The operator opens a spraying drone's tank dozens of times a day in wet gloves. This cap shuts it, keeps liquid in when the craft tilts and lets air in as the tank empties.

Datum: the neck's axis at the foot of its flange, heights upward.

- Neck: flange 90 mm across, up to 3 mm; outside thread 84 × 2 mm from 6 to 19 mm; flat mouth at 19 mm, bore 76 mm.
- Gasket: flat ring, 72 × 83 mm, 2 mm thick, squeezed by 0.3 mm. It must stay in the cap when that is off.
- Vent valve: snaps into a 4 mm hole in a 2.2 mm wall. Its flange, 6.5 mm across and 0.8 mm high, lies outside and must not stand proud.
- No pressure; hand torque only.
- Crop chemicals and sun.
- 300 a year.

Polypropylene stands the chemicals, but sun makes the plain grade brittle, so the cap needs a UV-stabilised one. Moulding gives the grip and the vent's seat in one shot. At 300 a year an unscrewing core isn't worth its tool, so the blank leaves a plain core and the thread is cut on the lathe.

The ceiling is at 20.7 mm: mouth, gasket and 0.3 mm of squeeze. The thread's relief stops 0.3 mm short of it, which leaves a ledge from 81.2 mm outward; there the gasket's edge is squeezed by 0.6 mm, 30% of its thickness, which soft rubber takes. The skirt ends at 4 mm, 1 mm clear of the neck's flange, so the gasket always seats first. The thread's crests are narrower than the gasket and keep it in.

The top is 3 mm thick, with a dish 62 mm across and 0.8 mm deep. That leaves the 2.2 mm wall that the vent needs and sinks its flange flush.

The body is 90 mm across. Twenty-four ribs, 1.6 mm proud, give wet gloves a hold; they and the skirt have 1.5° of draft.

The part in CadQuery (millimetres):

```python
"""Filler cap."""

import math
import cadquery as cq

DRAFT = 1.5
GRIP_RIB = (2, 1.6)
RELIEF_STEP = 0.3
FILLER_NECK = (90, 84, 76, 19)  # flange, thread, bore, height
NECK_FLANGE = 3
NECK_PITCH = 2
GASKET_T = 2
GASKET_SQUEEZE = 0.3
FILLER_CAP_D, FILLER_RIBS, CAP_TOP, CAP_DISH = 90, 24, 3, (62, 0.8)
VENT_D = 4


def lean(height, angle=DRAFT):
    return height * math.tan(math.radians(angle))


def cap_bore(d, pitch, mouth, seat):
    """A cap's threaded bore from its seat to its mouth; the thread's relief ends just short of the seat."""
    core, step = d / 2 - 0.55 * pitch - 0.3, seat - math.copysign(RELIEF_STEP, seat - mouth)
    return [(core - 0.05, seat), (core, step), (d / 2, step), (d / 2, mouth)]


def grip_ribs(d, count, z_from, z_to):
    """Ribs round a cap, drafted toward z_to."""
    width, height = GRIP_RIB
    return (
        cq.Workplane("XY", origin=(0, 0, z_from))
        .polarArray(d / 2 + height / 2 - 0.7, 0, 360, count)
        .rect(height + 1.4, width)
        .extrude(z_to - z_from, taper=DRAFT)
    )


CAP_RIM = NECK_FLANGE + 1
FILLER_CEILING = FILLER_NECK[3] + GASKET_T - GASKET_SQUEEZE

top, dish = FILLER_CEILING + CAP_TOP, CAP_DISH[0] / 2
cap = (
    cq.Workplane("XZ")
    .polyline([
        (FILLER_CAP_D / 2, CAP_RIM),
        (FILLER_CAP_D / 2 - lean(top - CAP_RIM), top),
        (dish + 2, top),
        (dish, top - CAP_DISH[1]),
        (VENT_D / 2, top - CAP_DISH[1]),
        (VENT_D / 2, FILLER_CEILING),
        *cap_bore(FILLER_NECK[1], NECK_PITCH, CAP_RIM, FILLER_CEILING),
    ])
    .close()
    .revolve(360, (0, 0), (0, 1))
    .faces(">Z")
    .edges(cq.selectors.RadiusNthSelector(-1))
    .fillet(2)
    .union(grip_ribs(FILLER_CAP_D, FILLER_RIBS, CAP_RIM, top - 3))
)

result = cap
```
